Background: a robot keeps its load level through two rods. This link sits on the elbow shaft and passes the motion of one rod to the other.

Datum: elbow axis; sideways distances from the arm's middle plane.

- Hub: two taper roller bearings 30210, their cones' backs at 150 and 199.5 mm. A fork ends at 135 mm and must be cleared. A shaft seal 70 x 90 x 10 closes the hub's inner end; at the outer end the shaft and its nut reach 214.5 mm, under a sealing cap 90 x 10.
- Rear pin: 30 mm, at 300 mm radius, 152° above forward. Its rod lies outside; the pin's shoulder meets this link at 180 mm.
- Front pin: 30 mm, at 300 mm radius, 40° above forward. Its rod lies inside; the shoulder meets this link at 145.2 mm.
- Both pins are held by lock nuts KM5 (M25 x 1.5) with 29 mm between shoulder and nut. The shoulders are 42 mm across, and the 30 mm seats are 25 mm long.
- Each rod pushes or pulls with up to 12 kN, reversing every cycle.
- It rides on the arm, so weight counts. The bearings need regreasing. 600 a year.

The hub and the two pins, each 300 mm out, could be joined by a solid plate, but its middle would carry little. Three bars round an opening hold the corners in the same way with less metal. I sand-cast it in A356, since it travels with the arm.

The rods pull some 40 mm to either side of the link's middle plane, so the bars are bent sideways as well as stretched. They are therefore 42 to 47 mm wide and 30 mm thick, with a shallow groove in the outer face only. Wide hollows run into the eyes, because the load reverses.

The hub reaches from 138 to 222 mm, clear of the fork by 3 mm, and takes the cups with a press of 0.09 mm. Each corner has a boss faced on both sides, 26 mm apart, for the pin's shoulder and for a hardened washer 25.5 x 44 x 3 under its nut, which makes up the 29 mm. A drilled way under the hub leads grease between the bearings.

The nuts need those washers. The 30 mm bores run right through, so a bare KM5, whose face is 32 mm across, would bear on a ring only 1 mm wide, about 97 mm². To keep a pin's shoulder from lifting under 12 kN, 23 mm away, the nut must clamp with about 33 kN; that would be 340 MPa on the ring, and A356 yields at about 165 MPa even in T6, to which the foundry treats it. Through 3 mm of hard steel the load spreads to about 38 mm across, which gives some 430 mm² and 77 MPa. The pin's 25 mm seat ends 1 mm short of the washer, so the nut still pulls the shoulder home.

The part in CadQuery (millimetres):

```python
"""Triangle."""

import math
import cadquery as cq

Y, Z = cq.Vector(0, 1, 0), cq.Vector(0, 0, 1)
COARSE = {3: 0.5, 4: 0.7, 5: 0.8, 6: 1, 8: 1.25, 10: 1.5, 12: 1.75, 16: 2, 20: 2.5, 24: 3}
DRILL_POINT = 140


def polar(r, angle, z=0):
    return cq.Vector(r * math.cos(math.radians(angle)), r * math.sin(math.radians(angle)), z)


def point(d):
    """The length of a drill's point."""
    return d / 2 / math.tan(math.radians(DRILL_POINT / 2))


def turned(profile, way, at):
    """A turned piece from its half section (radius, z), with z along its way."""
    piece = cq.Workplane("XZ").polyline(profile).close().revolve(360, (0, 0), (0, 1))
    return piece.val().moved(cq.Plane(origin=at, normal=way).location)


def facing(way, at, d, stock=4):
    return turned([(0, 0), (d / 2, 0), (d / 2, stock), (0, stock)], way, at)


def bore(way, at, steps, lead=1):
    """A bore in steps: (diameter, depth)."""
    (first, depth), *deeper = steps
    profile = [(0, 0), (first / 2 + lead, 0), (first / 2, -lead), (first / 2, -depth)]
    for d, below in deeper:
        profile += [(d / 2, profile[-1][1]), (d / 2, -below)]
    return turned([*profile, (0, profile[-1][1])], way, at)


def drilled(way, at, d, depth):
    return turned([(0, 0), (d / 2, 0), (d / 2, -depth), (0, -depth - point(d))], way, at)


def tapped(way, at, d, length):
    core, depth = d - COARSE[d], length + 3 * COARSE[d]
    return turned([(0, 0), (d / 2, 0), (d / 2, -length), (core / 2, -length), (core / 2, -depth), (0, -depth - point(core))], way, at)


LEVER = 300
REAR_PIN, FRONT_PIN = polar(LEVER, 152), polar(LEVER, 40)
DRAFT, STOCK = 1.5, 3
CUP_PRESS = 0.09
NIPPLE_THREAD, GREASE_WAY = 6, 4


def grease_port(at, way, depth):
    """The way into a hub, between its bearings, and the nipple's thread."""
    return [drilled(way, at, GREASE_WAY, depth), tapped(way, at, NIPPLE_THREAD, 7)]


EAR_FACE = 180  # to the right of the arm's plane
ROD_BEARING = (30, 62, 25)
TRIANGLE_BEARING = (50, 90, 21.75)
EYE_R, EYE_HALF, EAR_T = 48, 20, 29
NUT_WASHER_T = 3  # a hardened washer 25.5 x 44 under each lock nut; with the metal it makes up EAR_T
THRUST_PLAY = 0.1  # each eye runs between two thrust faces, which let its rod roll by 0.15 degrees at most
THRUST_WASHER_T = 3
EYE_GAP = THRUST_WASHER_T + THRUST_PLAY
WRIST_EAR_FACE = 99
UPPER_ROD_Z = WRIST_EAR_FACE + EYE_GAP + EYE_HALF
TRIANGLE_IN = UPPER_ROD_Z + EYE_HALF + EYE_GAP
TRIANGLE_MID = (TRIANGLE_IN + EAR_FACE) / 2
TRIANGLE_R, TRIANGLE_HUB, TRIANGLE_BAR = 63, (138, 222), 22
TRIANGLE_CONES = (150, 199.5)
TRIANGLE_GROOVE = (8, 7)  # in the outer side of each bar: half its width, depth
TRIANGLE_GREASE = grease_port(cq.Vector(0, -TRIANGLE_R - 1, sum(TRIANGLE_CONES) / 2), Y * -1, 25)
SHANK_HALF = 15
TRIANGLE_RIGHT = [
    facing(Z, Z * TRIANGLE_HUB[1], 2 * TRIANGLE_R + 6),  # hub
    facing(Z, REAR_PIN + Z * EAR_FACE, 100),  # rear corner
    bore(Z, Z * TRIANGLE_HUB[1], [(TRIANGLE_BEARING[1] - CUP_PRESS, TRIANGLE_HUB[1] - TRIANGLE_CONES[1] + TRIANGLE_BEARING[2]), (80, 52)]),  # bearing seat
    bore(Z, REAR_PIN + Z * EAR_FACE, [(ROD_BEARING[0], 40)]),  # rear pin bore
    facing(Z, FRONT_PIN + Z * (TRIANGLE_IN + EAR_T - NUT_WASHER_T), 52, 10 + NUT_WASHER_T)]  # nut seat
TRIANGLE_LEFT = [
    facing(Z * -1, Z * TRIANGLE_HUB[0], 2 * TRIANGLE_R + 6),  # hub
    facing(Z * -1, FRONT_PIN + Z * TRIANGLE_IN, 100),  # front corner
    bore(Z * -1, Z * TRIANGLE_HUB[0], [(TRIANGLE_BEARING[1] - CUP_PRESS, TRIANGLE_CONES[0] + TRIANGLE_BEARING[2] - TRIANGLE_HUB[0])]),  # bearing seat
    bore(Z * -1, FRONT_PIN + Z * TRIANGLE_IN, [(ROD_BEARING[0], 30)]),  # front pin bore
    facing(Z * -1, REAR_PIN + Z * (EAR_FACE - EAR_T + NUT_WASHER_T), 52, 10 + NUT_WASHER_T)]  # nut seat


def bends(points):
    """The circles that round the inner corners (x, y, radius) of a chain; a hollow has a negative radius."""
    circles = []
    for a, b, c in zip(points, points[1:], points[2:]):
        corner = cq.Vector(*b[:2])
        back, on = (cq.Vector(*a[:2]) - corner).normalized(), (cq.Vector(*c[:2]) - corner).normalized()
        centre = corner + (back + on).normalized() * (b[2] / math.sin(back.getAngle(on) / 2))
        circles.append((centre.x, centre.y, math.copysign(b[2], on.cross(back).z)))
    return circles


def rounded(corners):
    """The circles of a closed polygon with rounded corners, counter-clockwise."""
    return bends([corners[-1], *corners, corners[0]])


def neck(eye, toward, half, r, side):
    """The hollow of radius r between an eye and the right (1) or left (-1) flank of a shank that leaves it."""
    way = (cq.Vector(*toward[:2]) - cq.Vector(*eye[:2])).normalized()
    centre = cq.Vector(*eye[:2]) + way * math.sqrt((eye[2] + r + 1) ** 2 - (half + r) ** 2) + way.cross(Z) * (side * (half + r))
    return centre.x, centre.y, -r


def belt(circles, inset=0, z=0):
    """A wire that runs counter-clockwise round circles (x, y, radius), tangent to each."""
    circles = [(cq.Vector(x, y), r - inset) for x, y, r in circles]
    path = cq.Workplane("XY", origin=(0, 0, z))
    if len(circles) == 1:
        centre, r = circles[0]
        return path.moveTo(centre.x, centre.y).circle(r).val()
    spans = []
    for (a, ra), (b, rb) in zip(circles, circles[1:] + circles[:1]):
        way = b - a
        out = polar(1, math.degrees(math.atan2(way.y, way.x) - math.acos((ra - rb) / way.Length)))
        spans.append((a + out * ra, b + out * rb))
    path = path.moveTo(spans[0][0].x, spans[0][0].y)
    for (_, end), (following, _) in zip(spans, spans[1:] + spans[:1]):
        path = path.lineTo(end.x, end.y).tangentArcPoint((following.x, following.y), relative=False)
    return path.close().val()


def pad(circles, height, edge=0, draft=DRAFT, inset=0):
    """A drafted body that stands on a plane, with its top edge rounded."""
    top = inset + height * math.tan(math.radians(draft))
    body = cq.Workplane(obj=cq.Solid.makeLoft([belt(circles, inset), belt(circles, top, height)], True))
    return body.faces(">Z").edges().fillet(edge) if edge else body


def slab(circles, half, edge=0, draft=DRAFT, inset=0):
    """A body drafted both ways from its parting plane."""
    return pad(circles, half, edge, draft, inset).mirror("XY", union=True)


def recess(circles, floor, edge=4, reach=30, draft=4):
    """A drafted pocket in a link's right side, down to z = floor, where it has the given outline."""
    return slab(circles, reach, edge, draft, -reach * math.tan(math.radians(draft))).translate((0, 0, floor + reach))


def cast_hole(x, y, d, half):
    """A hole that the sand leaves, narrowest at the parting."""
    return slab([(x, y, d / 2 - half * math.tan(math.radians(2)))], half, draft=-2)


def machine(part, *tools):
    """Cuts machined features into a part."""
    for tool in tools:
        part = part.cut(tool)
    return part


def triangle_casting():
    eyes = [(0, 0, TRIANGLE_R - 3), (FRONT_PIN.x, FRONT_PIN.y, EYE_R), (REAR_PIN.x, REAR_PIN.y, EYE_R)]
    sides = list(zip(eyes, eyes[1:] + eyes[:1]))
    outline = [c for a, b in sides for c in (a, neck(a, b, TRIANGLE_BAR, 40, 1), neck(b, a, TRIANGLE_BAR, 40, -1))]
    opening = rounded([(-185, 127, 10), (-62, 62, 30), (42, 62, 30), (165, 164, 10)])
    triangle = (
        pad(outline, SHANK_HALF)
        .cut(pad(opening, SHANK_HALF, draft=-3, inset=SHANK_HALF * math.tan(math.radians(3))))
        .faces(">Z").edges().fillet(7)
        .mirror("XY", union=True)
    )
    for a, b in sides:
        ends = [cq.Vector(*p[:2]) + (cq.Vector(*q[:2]) - cq.Vector(*p[:2])).normalized() * 92 for p, q in ((a, b), (b, a))]
        triangle = triangle.cut(recess([(p.x, p.y, TRIANGLE_GROOVE[0]) for p in ends], SHANK_HALF - TRIANGLE_GROOVE[1]))
    for x, y, _ in eyes[1:]:
        triangle = triangle.union(slab([(x, y, EYE_R - 6)], EAR_FACE - TRIANGLE_MID + STOCK, draft=3))
    return (
        triangle
        .union(pad([(0, 0, TRIANGLE_R + 1)], TRIANGLE_HUB[1] + STOCK - TRIANGLE_MID, 5))
        .union(pad([(0, 0, TRIANGLE_R + 1)], TRIANGLE_MID - TRIANGLE_HUB[0] + STOCK, 5).mirror("XY"))
        .cut(cast_hole(0, 0, 74, 64))
        .translate((0, 0, TRIANGLE_MID))
    )


result = machine(triangle_casting(), *TRIANGLE_RIGHT, *TRIANGLE_LEFT, *TRIANGLE_GREASE)
```
